Root fitting of a quadcopter's folding arm; 480 a year. Sizes in mm from the hinge axis, x along the arm, z up.

- Fork: 19.2 gap, 0.8 washers both sides, 3.96 pin. The open arm rises 3° and rests on the fork's front, 6 from the axis, down to z −12.5.
- Folded 87° further, it stops against the body's deck edge, 12 inboard and 15.5 to 17 above the axis.
- Latch bar, 4.94 diameter, crosses the fork 15.5 inboard and 3.5 above the axis. It lies on the lower faces of its slots in the fork, with 0.12 free above it at one end and 0.2 at the other. Springs push it outward; it can run on by 2 or be drawn back 6. It must lock both positions without play.
- Arm tube, 20 outside, 16 inside, starts at x 8; it has a 2.6 locating hole underneath at x 13.
- Cable bush, 14 diameter, at x 6 to 8. Two 2.8 leads and one 2.0 pass under the pin.
- Lift: 22 N at x 211.

Lift gives 4.6 N m, so the bar takes 4.6 / 0.0155 = 300 N on two narrow hooks. That calls for hard 7075-T6, milled from solid and anodised.

Two 3.75 mm tongues leave 10 mm between them for the leads. Each is a sector of 18 mm radius with a hook at either end; the bar rides the rim between them. The hooks close by 4°, so with the arm open the springs wedge the bar tight, and it holds itself above a friction of tan 2° = 0.035. The open hook and the collar's back are held to ±0.03 mm from the pivot, since 2 mm of run takes up only 0.14 mm.

Folded, the hook must lift the bar to the roofs of its slots, 0.12 mm at one end and 0.2 at the other, so 0.16 in the middle. A hook that just touched the bar where it lies would take up only 0.02 mm on its flat before the bar met the notch's 3.2 mm corner, and there only the springs would hold it: the arm could rock by 0.12 / 15.5, or 0.4°, which is 1.6 mm at the rotor. So the folded hook stands 0.2 mm higher. The bar meets the roofs (0.2 - 0.16) / tan 4° = 0.6 mm sooner, 16.1 inboard of the axis, while it is still on the hook's flat, and the 4° wedge holds here too.

That flat takes up only 0.1 mm of scatter, and the deck's edge, on a cut sheet with clearance holes, can be out by more. The collar's top is therefore milled 1 mm lower from x 13 to 17.5, which leaves 0.95 mm over the bore, and takes a glued steel pad, 4.3 x 12 and nominally 1 mm thick. The pad is fitted on the aircraft in steps of 0.05 mm, until the bar comes to rest 15.5 to 17 mm inboard of the axis. A step moves the bar by about 0.7 mm, which leaves room for the film of glue. A spare arm needs its own pad fitted.

The collar is 25 mm wide and narrows upward; its back meets the fork, and the pad on its top the deck's edge. Beyond it runs a 23 mm sleeve; the two hold the tube 23 mm deep, with 0.1 mm on diameter for glue. An M2.5 screw from below enters the locating hole and sets the tube's angle.

The part in CadQuery (millimetres):

```python
"""Arm socket."""

from math import cos, radians, sin, tan
import cadquery as cq

STUB_END = 143
PIVOT_R = 155
DIHEDRAL = 3
FOLD = 90 - DIHEDRAL  # the arm folds up until it stands plumb, with the aircraft on its legs
PIN_D = 4
FORK_W = 30
WAY_D = 14
SHOULDER = 6
MILLED_R = 5.5  # corners at the open hook's root and at the tongue's heel
LEAD_IN = 0.3  # at the mouths of bores
COLLAR_W, COLLAR_TOP_W, COLLAR_Z, COLLAR_KNEE, COLLAR_END, COLLAR_R = 25, 12, (-13, PIVOT_R - STUB_END), 2.5, 17.5, 3
SLEEVE_D, SLEEVE_END, TUBE_SEAT = 23, 31, 8
PAD_FROM, PAD_T = 13, 1  # steel pad on the collar's top, fitted in steps of 0.05 so that the wedge holds the folded arm
TONGUE_W, TONGUE_GAP, TONGUE_HEEL, TONGUE_RIM, NOTCH_R = 17.5, 10, (-7, -6), 18, 3.2
HOOK_REACH, WEDGE = 2.2, 4  # each hook reaches so far past the bar's middle, and closes on it at this angle
FOLDED_LIFT = 0.2  # the folded hook stands higher by this much, and wedges the bar against its slots' roofs
BAR_D = 5
BAR_PLAY = 0.06
BAR_AT = (-15.5, 3.5)
TAKE_UP = 2  # the slot runs on by this much, so that the wedge takes up scatter and wear
TUBE_D = 20
BOND = 0.1  # glue gap on diameter
SOCKET_KEY_X = 13


def turned(x, y, angle):
    a = radians(angle)
    return x * cos(a) - y * sin(a), x * sin(a) + y * cos(a)


def symmetric(half):
    """The corners on +x, then their mirror images."""
    return half + [(-x, y) for x, y in reversed(half)]


def hook_point(ahead, side, rise, lift=0):
    """On the flank that lies over (side 1) or under (-1) the latch bar, lifted by that much, when the arm has risen by that angle, so far ahead of the bar's middle."""
    wedge = radians(WEDGE)
    return turned(BAR_AT[0] + ahead, BAR_AT[1] + lift + side * ((BAR_D - BAR_PLAY) / 2 / cos(wedge) - ahead * tan(wedge)), -rise)


def tongue_profile():
    """A sector with a hook at each end: the bar locks the arm open under one and folded behind the other, and rides the rim between."""
    foot, top = COLLAR_Z
    open_tip, open_root = (hook_point(x, 1, DIHEDRAL) for x in (-HOOK_REACH, TAKE_UP + MILLED_R + 0.5))
    folded_tip, folded_root = (hook_point(x, -1, DIHEDRAL + FOLD, FOLDED_LIFT) for x in (-HOOK_REACH, -BAR_AT[0] - top))
    outline = (
        cq.Workplane("XY")
        .polyline([open_tip, open_root, TONGUE_HEEL, (SHOULDER, foot), (SHOULDER, top), folded_root, folded_tip])
        .radiusArc(open_tip, -TONGUE_RIM)
        .close()
    )
    tongue = cq.Sketch().face(outline.val())
    for corner, radius in ((open_tip, 0.4), (open_root, MILLED_R), (TONGUE_HEEL, MILLED_R), (folded_root, NOTCH_R), (folded_tip, 0.4)):
        tongue = tongue.vertices(cq.selectors.NearestToPointSelector((*corner, 0))).fillet(radius).reset()
    return tongue


def collar_outline():
    """The pad on its top meets the end of the deck when the arm is folded."""
    foot, top = COLLAR_Z
    corners = symmetric([(COLLAR_W / 2, foot), (COLLAR_W / 2, COLLAR_KNEE), (COLLAR_TOP_W / 2, top)])
    return cq.Sketch().polygon(corners + corners[:1]).vertices().fillet(COLLAR_R).reset()


tongue = (
    cq.Workplane("XZ")
    .placeSketch(tongue_profile())
    .extrude(TONGUE_W / 2, both=True)
    .cut(cq.Workplane("XY").box(2 * FORK_W, TONGUE_GAP, 2 * FORK_W))
    .cut(cq.Workplane("XZ").circle(PIN_D / 2).extrude(TONGUE_W, both=True))
)
collar = cq.Workplane("YZ", origin=(SHOULDER, 0, 0)).placeSketch(collar_outline()).extrude(COLLAR_END - SHOULDER)
sleeve = cq.Workplane("YZ", origin=(COLLAR_END, 0, 0)).circle(SLEEVE_D / 2).extrude(SLEEVE_END - COLLAR_END)
mouth = cq.Workplane("YZ", origin=(SLEEVE_END, 0, 0))

socket = (
    tongue.union(collar)
    .union(sleeve)
    .cut(mouth.circle((TUBE_D + BOND) / 2).extrude(-(SLEEVE_END - TUBE_SEAT)))
    .cut(mouth.circle(WAY_D / 2).extrude(-(SLEEVE_END - SHOULDER + LEAD_IN)))
    .faces(">X")
    .edges()
    .chamfer(LEAD_IN)
)

# M2.5, from below
socket = socket.cut(cq.Workplane("XY", origin=(SOCKET_KEY_X, 0, 0)).circle(1.25).extrude(-SLEEVE_D))

# seat of the pad
socket = socket.cut(
    cq.Workplane("XY", origin=((PAD_FROM + COLLAR_END) / 2, 0, COLLAR_Z[1])).box(COLLAR_END - PAD_FROM, COLLAR_W, 2 * PAD_T)
)

result = socket
```
